Two jaws slide toward each other and take a tray between them. Design one piece that serves on both sides, 120 a year.

Datums: the top of the runner blocks, the rear face of the air cylinder, and the middle between the two rails. The blocks are centred 48 mm outward from the cylinder's face and 170 mm to each side of the middle, with M5 threads on 50 x 32 mm. The cylinder's axis is 42 mm up and 115 mm off the middle, to the left on one jaw and to the right on the other. It has M6 threads on a 38 mm square and pulls with 630 N. A tray finger hangs below, on four M6 screws 19 mm outward, at ±30 and ±90 mm. It is 220 mm wide and brings 100 N at 2 g. When the jaws are shut, the tray also pushes it outward with the cylinder's 630 N, up to 111 mm below the top of the blocks. Four 6 mm ribs, 70 x 60 mm, will be welded on behind the cylinder's face. The surroundings are dusty.

The blocks need a level face and the cylinder an upright one, so the jaw is a plain angle: one fold in 4 mm S235 sheet, 390 mm long. That length covers both rails and ties the two blocks together.

The level leg is 95 mm, which leaves 22 mm beyond the outer block screws. The upright leg is 72 mm, 11 above the upper cylinder screws. The fold has an inside radius of 4 mm.

The cylinder pulls 42 mm above the blocks. Spread over the full length, the upright would see about 25 MPa, but near the cylinder it is more, and there the welded ribs help.

The tray's push on the finger loads the level leg harder: 630 N x 111 mm is 70 N m. Over the finger's 220 mm, less its four holes, that is about 135 MPa even without the ribs, against a yield of 235. Both moments add up to 96 N m, which twists the angle on its way to the blocks. If one block took it all, the shear would be about 111 MPa, against some 135 at yield. So 4 mm is enough.

The cylinder's four holes are cut twice, 115 mm to each side of the middle. The same jaw then fits left and right, with one set left empty. All holes are clearance holes, as every neighbour has its own threads.

CAD program (build123d, mm):

```python
"""Tray jaw, drawn standing on one end.

y = 0 is the top of the blocks and x = 0 the cylinder's face, with outward toward -x.
z runs along the fold from one end, so the middle between the rails lies at z = 195.
"""

from collections import namedtuple
from build123d import *

def corners_of(across, along, at=(0, 0)):
    return [(at[0] + i * across / 2, at[1] + j * along / 2) for i in (-1, 1) for j in (-1, 1)]


def row_of(pitch, count, middle=0):
    return [middle + pitch * (k - (count - 1) / 2) for k in range(count)]


SIDES = (-1, 1)
CLEAR = {4: 4.5, 5: 5.5, 6: 6.6, 8: 9, 10: 11, 12: 13.5, 16: 17.5}  # ISO 273 clearance holes
Rail = namedtuple("Rail", "w h waist pitch screw sink_d sink high gap block_w body_w flange steel_l length along across thread deep")
RAIL_20 = Rail(20, 17.5, 14.6, 60, 5, 9.5, 8.5, 30, 4.6, 44, 44, 8, 65.2, 92.2, 50, 32, 5, 7)  # profile rail 20, long block
MIDDLE_PAIR = 44  # a flanged block's two middle screws
Air = namedtuple("Air", "side bore screws screw rod rod_out rod_screw rod_thread")
TRAY_AIR = Air(54.5, 40, corners_of(38, 38), 6, 12, 22, 8, 14)  # ISO 21287, 40 x 50, rod extended by 15
TUBE = 50
TRAY_D = 390
TRAY_Y = -495
TRAY_TOP = 800
TRAY_BLOCK_X = 338
TRAY_JAW_X = 290
TRAY_JAW = (95, 72)
TRAY_JAW_T = 4
FINGER_SCREW_X, FINGER_SCREW_Y = 309, row_of(60, 4)
TRAY_CYLINDER_Y, TRAY_CYLINDER_Z = -610, 872
FRONT = Rot(90, 0, 0)
RIGHT = Rot(0, 90, 0)


def on(place, points, z=0):
    return [place * Pos(x, y, z) for x, y in points]


def level(z):
    return Pos(0, 0, z)


def holes(points, d, face=Location(), depth=None):
    with Locations(*on(face, points)):
        Hole(d / 2, depth)


def bent_section(outside, t, radius, plane=Plane.XY):
    """A strip of thickness t inside the corners given, which run counter-clockwise."""
    points = [Vector(p) for p in outside]
    normals = [Vector(0, 0, 1).cross(b - a).normalized() for a, b in zip(points, points[1:])]
    inside = [p + (m + n) * t / (1 + m.dot(n)) for p, m, n in zip(points, normals[:1] + normals, normals + normals[-1:])]
    with BuildSketch(plane) as section:
        with BuildLine():
            FilletPolyline(*points, radius=radius + t)
            FilletPolyline(*inside, radius=radius)
            Line(points[0], inside[0])
            Line(points[-1], inside[-1])
        make_face()
    return section.sketch


def raise_sketch(sketch, amount):
    extrude(sketch, amount=amount, dir=(0, 0, 1))


def block_holes(rail):
    middle = [(x, 0) for x in row_of(MIDDLE_PAIR, 2)] if rail.block_w > rail.body_w else []
    return corners_of(rail.along, rail.across) + middle


TRAY_JAW_PATH = [(-TRAY_JAW[0], 0), (0, 0), (0, TRAY_JAW[1])]
TRAY_JAW_Z = TRAY_TOP + RAIL_20.high
TRAY_JAW_SCREWS = [(TRAY_JAW_X - TRAY_BLOCK_X + x, s * (TRAY_D - TUBE) / 2 + y) for s in SIDES for x, y in block_holes(RAIL_20)]

with BuildPart() as jaw:
    raise_sketch(bent_section(TRAY_JAW_PATH, TRAY_JAW_T, TRAY_JAW_T), TRAY_D)
    holes(TRAY_JAW_SCREWS, CLEAR[5], level(TRAY_D / 2) * FRONT)
    holes([(TRAY_JAW_X - FINGER_SCREW_X, y) for y in FINGER_SCREW_Y], CLEAR[6], level(TRAY_D / 2) * FRONT)
    for s in SIDES:  # left and right jaw are one piece
        holes(TRAY_AIR.screws, CLEAR[TRAY_AIR.screw], Pos(0, TRAY_CYLINDER_Z - TRAY_JAW_Z, TRAY_D / 2 + s * (TRAY_CYLINDER_Y - TRAY_Y)) * RIGHT)

result = jaw.part
```
